Design the carrier for a delivery robot's electronics, about 1 kg in a dry bay. Datum: the robot's centre; x left, y rearward, mm.

It rests on six posts with M6 screws at (±103,−48), (±103,72), (±103,196). On it, with M3 hole pitches:
- power board at (100,20), 120 × 100
- computer at (−91,20), 136 × 92
- two motor drivers at (±48,151), 80 × 90
- inertial sensor at (0,0), 32 along y, screwed straight down
- reserve battery, 42 × 53, at (8,60), held by a 16 mm strap along y

Frame legs, 20 mm square, pass at (±113,110) and (±113,223). The shell is lowered over the finished tray: its side flanges reach in to x ±193, their screw ears to ±176 at y ±125 to ±155, and its front ceiling ends on a line from (±199,−28) to (±47,−174). We build 600 a year.

Everything sits on one level, so the tray is a flat 3 mm sheet of 5052, laser-cut. Three millimetres also give the inertial sensor's two M3 screws six turns of thread, which saves nuts under the sheet.

The outline follows what passes it. At 340 mm wide it leaves 23 mm to the shell's flanges on each side; their ears come down ahead of the tray and beside its narrow part. The front corners are cut off, because square ones would catch the shell's ceiling on its way down. Behind y 92 the tray narrows to 200 mm and clears the legs by 3 mm. It widens again to 224 at the rear, only to reach the last two posts.

Sixteen 4.2 mm holes take pressed-in standoffs for the four boards. Two slots of 21 × 4 pass the strap, one just beyond each end of the reserve battery.

The model, in CadQuery:

```python
"""Electronics tray."""

import cadquery as cq

CLEAR = {3: 3.4, 4: 4.5, 5: 5.5, 6: 6.6}  # clearance holes, ISO 273 medium
STANDOFF_HOLE = 4.2
TRAY_T = 3
TRAY_HALF = [(145, -58), (170, -38), (170, 92), (100, 92), (100, 184), (112, 184), (112, 208)]
PILLAR_X = 103
PILLAR_Y = (-48, 72, 196)
BOARD_INSET = 5
POWER_SIZE, POWER_AT = (130, 110), (100, 20)
DRIVER_SIZE, DRIVER_AT = (90, 100), [(48, 151), (-48, 151)]
COMPUTER_SIZE, COMPUTER_AT = (146, 102), (-91, 20)  # 3.5 inch single-board format
IMU_PITCH = 32
RESERVE_SIZE = (42, 53, 30)
RESERVE_AT = (8, 60)
RESERVE_STRAP_W = 16


def grid(dx, dy, at=(0, 0)):
    return [(at[0] + i * dx / 2, at[1] + j * dy / 2) for i in (-1, 1) for j in (-1, 1)]


def pair(dx, dy, at=(0, 0)):
    return [(at[0] + i * dx / 2, at[1] + i * dy / 2) for i in (1, -1)]


def both_sides(*spots):
    return [(s * x, y) for s in (1, -1) for x, y in spots]


def board_holes(size, at=(0, 0)):
    return grid(size[0] - 2 * BOARD_INSET, size[1] - 2 * BOARD_INSET, at)


PILLARS = both_sides(*[(PILLAR_X, y) for y in PILLAR_Y])
TRAY_STANDOFFS = board_holes(POWER_SIZE, POWER_AT) + board_holes(COMPUTER_SIZE, COMPUTER_AT) + [p for at in DRIVER_AT for p in board_holes(DRIVER_SIZE, at)]


tray = (
    cq.Workplane("XY")
    .polyline(TRAY_HALF + [(-x, y) for x, y in reversed(TRAY_HALF)])
    .close()
    .extrude(TRAY_T)
    .edges("|Z")
    .fillet(4)
)
for d, spots in ((CLEAR[6], PILLARS), (STANDOFF_HOLE, TRAY_STANDOFFS), (3, pair(0, IMU_PITCH))):
    tray = tray.faces(">Z").workplane(origin=(0, 0, 0)).pushPoints(spots).hole(d)
tray = (
    tray.faces(">Z")
    .workplane(origin=(0, 0, 0))
    .pushPoints(pair(0, RESERVE_SIZE[1] + 4, RESERVE_AT))
    .slot2D(RESERVE_STRAP_W + 5, 4)
    .cutThruAll()
)

result = tray
```
